- Turned by a knob, it draws a band saw's idler slide outward to tension the band, and pushes it back to release it.
- Datum: the face on the bow's nose where a stack of disc springs sits, with the band taut. The stack has a 12.2 mm bore, is 7.1 mm high when free and 6.4 mm under 5 kN, and touches at its inner edge, up to 15 mm in diameter.
- Bow: 12.5 mm bore from the datum to 100.8 mm inward.
- Slide: M12 thread 35 mm deep, starting 110.8 mm inward. It moves 4 mm outward and 22 mm inward.
- Idler axle's foot: comes as near as 143.8 mm inward.
- Knob: bush 12 mm in bore and 13 long, with a 3 mm cross pin 3 mm from its inner face.
- Pull: up to 7 kN.
- Indoors, coolant mist; 1,500 a year.

A 7 kN pull has to pass from the slide into the disc springs, while the knob only turns the screw. So a 20 mm collar, 4 mm thick, is turned in one piece with the shank and bears on the springs. If the knob took the pull instead, its 3 mm pin would see 495 MPa in double shear (7,000 / (2 × 7.07)). The collar covers the 15 mm circle on which the springs touch.

The screw is C45, turned from bar. M12 suffices: 7,000 N / 84 mm² is 83 MPa in the thread, the weakest section.

The tip ends 140.8 mm inward, 3 mm short of the axle's foot at its nearest. With the slide fully slack, and the screw 1 mm further out, 7 mm of thread is still engaged. The thread is 36 mm long, enough for the slide's tightest place.

A groove for a 12 mm circlip lies just beyond the inner end of the bow's bore. The clip stops the screw from backing out, so unscrewing pushes the slide inward and frees the band. The clip meets the bow only after 1 mm, so the freed springs, which grow by 0.7 mm, relax fully. With a gap of only 0.2 mm, the clip would have to hold back about 3.6 kN (5 kN × 0.5 / 0.7), which would put 390 MPa on the groove's 9.2 mm² wall, and C45 yields at about 340 MPa.

The part in FreeCAD (millimetres):

```python
"""Tension screw. Its collar bears on the disc springs; the knob and its pin only turn it.

z runs outward from the idler's axle, with the band taut; the brief's datum, the springs' seat on the bow, lies at z = TENSION_SEAT (160.8).
"""

import math
import FreeCAD as App
import Part
from FreeCAD import Vector

X = Vector(1, 0, 0)

GROOVE = {8: (7.6, 0.9), 12: (11.5, 1.1), 16: (15.2, 1.1), 17: (16.2, 1.1), 25: (23.9, 1.3)}  # DIN 471, by shaft: diameter, width
BLADE_L = 2362
BLADE_T = 0.8
BAND_WHEEL_R = 145
BAND_R = BAND_WHEEL_R + BLADE_T / 2
DRIVE_X = 146
IDLER_X = DRIVE_X + BLADE_L / 2 - math.pi * BAND_R
BOW_NOSE = 1034
TENSION_SEAT = BOW_NOSE - IDLER_X - 3
TENSION_CLIP_X = 58  # leaves the clip 1 mm to the bow, as the freed springs grow by 0.7
DISC_STACK_H = 6.4
KNOB_BUSH_L = 13
KNOB_PIN_Z = 3
TENSION_COLLAR_D = 20
TENSION_COLLAR_T = 4
KNOB_X = TENSION_SEAT + DISC_STACK_H + TENSION_COLLAR_T
TENSION_SCREW_X = (20, KNOB_X + KNOB_BUSH_L)


def clip_groove(shaft, z):
    diameter, width = GROOVE[shaft]
    ring = Part.makeCylinder(shaft, width, Vector(0, 0, z))
    return ring.cut(Part.makeCylinder(diameter / 2, width, Vector(0, 0, z)))


# Shaft, chamfered at both ends
start, end = TENSION_SCREW_X
screw = Part.makeCylinder(12 / 2, end - start, Vector(0, 0, start))
screw = screw.makeChamfer(1, [e for e in screw.Edges if isinstance(e.Curve, Part.Circle)])

# Collar
collar = Part.makeCylinder(TENSION_COLLAR_D / 2, TENSION_COLLAR_T, Vector(0, 0, KNOB_X - TENSION_COLLAR_T))
screw = screw.fuse(collar).removeSplitter()

# Clip groove and knob pin hole
screw = screw.cut(clip_groove(12, TENSION_CLIP_X))
screw = screw.cut(Part.makeCylinder(3 / 2, 16, Vector(-8, 0, KNOB_X + KNOB_PIN_Z), X))

result = screw
Part.show(result)
```
